A thin-film coater stands in a welded frame of 40 x 40 x 2 mm mild-steel square tube, closed by removable sheet panels. This part carries one corner of a panel.
- Datum: the bay's corner, where the inner sides of two tubes meet. At four places there is only one tube to hold on to.
- The panel's M5 x 8 screw stands 20 mm from each tube. The panel is up to 2 mm thick and has a 7 mm hole.
- The panel's back rests 3.5 to 4.3 mm below the tubes' outer face. The tubes' corners have a 3 mm radius.
- The panel's folded lips begin 39 mm from the corner along each tube; keep clear of them.
- Worst load: a 20 kg electrical plate hangs upright on the four single-tube places, 50 N each.
- Indoor use. 1320 a year, with no press tools.

The part has to give each panel screw a thread at a fixed spot beside the tubes. A flat plate welded into the corner does that. It is laser-cut from S235, which welds to the frame, and tapped M5.

- The plate reaches 34 mm along each tube, so it ends 5 mm before the panel's lips. The outer corner is cut off by 10 mm.
- The thread sits 20 mm from both tube edges, under the panel's hole. If welding shifts the plate by up to 1 mm, the 7 mm hole still takes the screw.
- The thickness is 5 mm for the thread's sake: six turns of M5. The screw reaches at least 6 mm past the panel, so it uses them all.
- Strength doesn't decide the thickness. Held by one edge, with a weld 29 mm long, the plate sees 50 x 20 / (5 x 29²/6) = 1.4 MPa.
- With its face at least 3.5 mm down, the plate's edge meets the flat of the tube, past the 3 mm radius, where it welds well.
- The inner corner is cut off by 5 mm, because the weld that joins the two tubes lies there. A bead of 3 mm along each tube would hold a sharp corner 1.5 mm off both, which would put the thread 2.1 mm out, and the panel's hole allows 1 mm. The cut clears that bead by 1.4 mm.

The model, in CadQuery:

```python
"""Panel tab. Corner plate that carries one corner of a panel."""

import cadquery as cq

TAB, TAB_T, TAB_HOLE = 34, 5, 20

side = TAB
thick = TAB_T
hole_at = TAB_HOLE
hole = 5
cut = 5  # inner corner, clear of the weld between the tubes

gusset = (
    cq.Workplane("XY", origin=(0, 0, -thick))
    .polyline([(cut, 0), (side, 0), (side, hole_at + 4), (hole_at + 4, side), (0, side), (0, cut)])
    .close()
    .moveTo(hole_at, hole_at)
    .circle(hole / 2)
    .extrude(thick)
)

result = gusset
```
